A 500 V link runs from a lid, down through a reservoir full of buffer, to a socket in the tank below. Design its housing. Heights are from the top of the reservoir's floor.

- Floor: acrylic, 6.35 mm thick, with an 18.5 mm hole 72.7 mm from the vessel's axis; the housing is cemented in.
- Neighbouring walls: radius 57.1 mm inside, 84.1 mm outside. Buffer stands up to 83 mm deep.
- Upper plug: on a cemented disc, 13.1 mm diameter, 8 mm high, upper face at 95.15 mm.
- Lower plug: on a like disc, lower face at 11.15 mm; its 4 mm pin points down and ends at −17.85 mm.
- A guard ring, 13.1 mm diameter and 8 mm high, sits in the lower mouth. Its 8 mm bore is too small for a finger. The pin must end 10 mm behind that mouth.
- 15 N on either plug.
- 300 a year; buffer to 50 °C and bleach.

The link must stay dry and the lower pin must be out of reach, and one length of cast acrylic tube does both. It is 19.05 mm outside with a 12.7 mm bore, and runs from −27.85 mm, 10 mm beyond the pin's tip, up to 101.6 mm, well above the buffer.

The bore is turned to 13.2 mm from each end. The upper seat stops at 87.15 mm. The lower one runs 47 mm in, to 19.15 mm, so that the plug's disc can slide up to its step and the guard ring can follow into the mouth. Between the steps 68 mm of dry bore holds the link.

Outside, the lower 28.35 mm is turned to 18.4 mm to pass the floor's hole with 0.1 mm for cement. That joint has 367 mm², so 15 N gives 0.04 MPa. The post stands free above the floor, so a hard sideways knock is its weak case.

The part in OpenSCAD (millimetres):

```openscad
// Anode post. Keeps the link wire dry; its lower end shrouds the pin that plugs into the tank.
// It is built up from its lower end, 27.85 mm below the top of the reservoir's floor.
// POST_TOP and the _Z sizes are heights in the whole cell, where the floor's top is at WALL_Z = 189.85.

$fn = 96;

eps = 0.01;
EDGE = 0.5;
CEMENT = 0.1;  // play in solvent-cemented seats
FLOOR_Z = 183.5;
FLOOR_T = 6.35;
WALL_Z = FLOOR_Z + FLOOR_T;
INNER_H = 101.6;
POST_D = 19.05;
POST_BORE = 12.7;
POST_TOP = WALL_Z + INNER_H;
ANODE_POST_Z = 162;
// machined, as raw tube is too coarse for cement
POST_SEAT = 18.5;
PLUG_SEAT = 13.2;
POST_SPIGOT_L = WALL_Z + EDGE - ANODE_POST_Z;
PLUG_H = 8;
LINK_PIN_Z = 201;
PIN_Z = 285;

module tube(d, bore, length) {
    linear_extrude(length)
        difference() {
            circle(d = d);
            circle(d = bore);
        }
}

difference() {
    tube(POST_D, POST_BORE, POST_TOP - ANODE_POST_Z);

    // spigot
    translate([0, 0, -eps])
        tube(POST_D + 1, POST_SEAT - CEMENT, POST_SPIGOT_L + eps);

    // plug seats, open at the top and bottom ends
    for (z = [PIN_Z - PLUG_H, LINK_PIN_Z + PLUG_H - INNER_H])
        translate([0, 0, z - ANODE_POST_Z])
            cylinder(d = PLUG_SEAT, h = INNER_H);
}
```
